- The part of a pressure washer's sprung leg that stands on the ground; it must not slip or mark paving.
- Datum: the floor. A vertical 7.94 mm plain bolt shank runs up the centre, and the pad must hold on to it unaided.
- Above: a steel washer, 31.75 mm across, presses down 22 mm above the floor. A 35 mm bellows neck stands round it.
- Below: the bolt's head, 12.7 mm across flats, and a 25.4 mm washer, together 6.8 mm high. They must stay at least 5 mm off the floor.
- Load: 270 N at worst. With the machine lifted, the spring pushes the pad against the bolt head with 13 N.
- Water, detergent and sunlight.
- 6,000 a year.

Grip, weather and a quiet footing point to rubber. EPDM stands sun and water, and is compression-moulded here in one piece.

The pad is 63.5 mm across and 22 mm high. Two rings stand on the floor, joined by a 6 mm web at the top. The inner ring lies under the edge of the spring washer, so the washer carries the load out to it. Together the rings give about 1,190 mm² of contact, or 0.23 MPa at 270 N.

The centre is hollow, 28 mm wide at the floor, and takes the bolt head and its washer. The head ends 9.2 mm above the floor. A groove between the rings keeps the rubber sections at 5 to 6 mm, and its tapered walls let the pad strip from the core.

The bolt hole is 0.4 mm under the shank's size, so the pad grips it without glue.

The model, in CadQuery:

```python
"""Foot pad."""

import cadquery as cq

UNC516 = (7.94, 1.411)
PAD_D = 63.5
PAD_H = 22
PAD_WEB = 6


def spun(points):
    """A profile of (radius, z) revolved about Z."""
    return cq.Workplane("XZ").polyline(points).close().revolve(360, (0, 0, 0), (0, 1, 0))


result = (
    cq.Workplane("XY")
    .circle(PAD_D / 2)
    .extrude(PAD_H)
    .edges("%CIRCLE")
    .fillet(1.5)
    .cut(spun([(0, 0), (28 / 2, 0), (27 / 2, PAD_H - PAD_WEB), (0, PAD_H - PAD_WEB)]))
    .faces(">Z")
    .workplane()
    .hole(UNC516[0] - 0.4)
    .cut(spun([(19, 0), (26.5, 0), (26, PAD_H - PAD_WEB), (19.5, PAD_H - PAD_WEB)]))
)
```
